- The job: carry a camera gimbal on rubber, so that motor vibration doesn't reach the picture.
- Datum: the aircraft's axis; x sideways, y to the rear.
- Eight isolators above, with necks 7 mm in diameter and 3 mm long, at x ±55, y −37, −0.3, 36.3 and 73 mm.
- Four fixed hexagon posts, 5.5 mm across flats, come down at x ±55, y −18.7 and 54.7 mm. They must not touch in flight. A 15 mm washer on each post's end has to catch the plate if the rubber fails.
- The gimbal's boom hangs from four M3 screws, at x ±5, y −8 and 28 mm. It must slide 25 mm either way along y to balance different cameras.
- Gimbal and camera weigh 1.5 kg, which makes 59 N in a 4 g landing.
- Outdoors; 200 needed a year.

Phenolic laminate 3 mm thick fits the isolators' necks and needs only routing. The plate is a 130 mm square centred at y 18 mm, the middle of the isolator pattern.

Two long slots, 3.3 mm wide, take the four screws. The screws stand 36 mm apart and travel 50 mm, so each slot is 86 mm between its end centres. About 12 mm of plate remains beyond the front ends.

The safety posts pass through 10 mm holes. A post measures about 6.4 mm across its corners, so it has 1.8 mm of room all round, and the 15 mm washer still can't pull through.

Four windows of 26 × 38 mm take out about 15 g. They leave 10 mm beside the slots and more than 8 mm to the isolator holes, where the load passes.

The part in build123d (millimetres):

```python
"""Damper plate."""

from build123d import *

M3_CLEAR = 3.3
DECK = 3  # thickness of the laminate
DAMPER_Y = 18  # over the centre of mass of gimbal and camera
ISOLATOR_AT = 55
ISOLATOR_NECK = 7
ISOLATOR_XY = [(x * ISOLATOR_AT, DAMPER_Y + y * ISOLATOR_AT / 3) for x in (-1, 1) for y in (-3, -1, 1, 3)]
CATCH_HOLE = 10
CATCH_XY = [(x * ISOLATOR_AT, DAMPER_Y + y * ISOLATOR_AT / 3) for x in (-1, 1) for y in (-2, 2)]
DAMPER_W = 130
TRIM = 50
EAR_ACROSS = 10
HANG_Y = (-8, 28)

with BuildPart() as plate:
    with BuildSketch():
        with Locations((0, DAMPER_Y)):
            RectangleRounded(DAMPER_W, DAMPER_W, 8)
            with GridLocations(60, 50, 2, 2):
                RectangleRounded(26, 38, 6, mode=Mode.SUBTRACT)
        with Locations(*[(side * EAR_ACROSS / 2, sum(HANG_Y) / 2) for side in (-1, 1)]):  # the gimbal slides here to balance the aircraft
            SlotCenterToCenter(HANG_Y[1] - HANG_Y[0] + TRIM, M3_CLEAR, rotation=90, mode=Mode.SUBTRACT)
    extrude(amount=DECK)
    with Locations(*ISOLATOR_XY):
        Hole(ISOLATOR_NECK / 2)
    with Locations(*CATCH_XY):
        Hole(CATCH_HOLE / 2)

result = plate.part
```
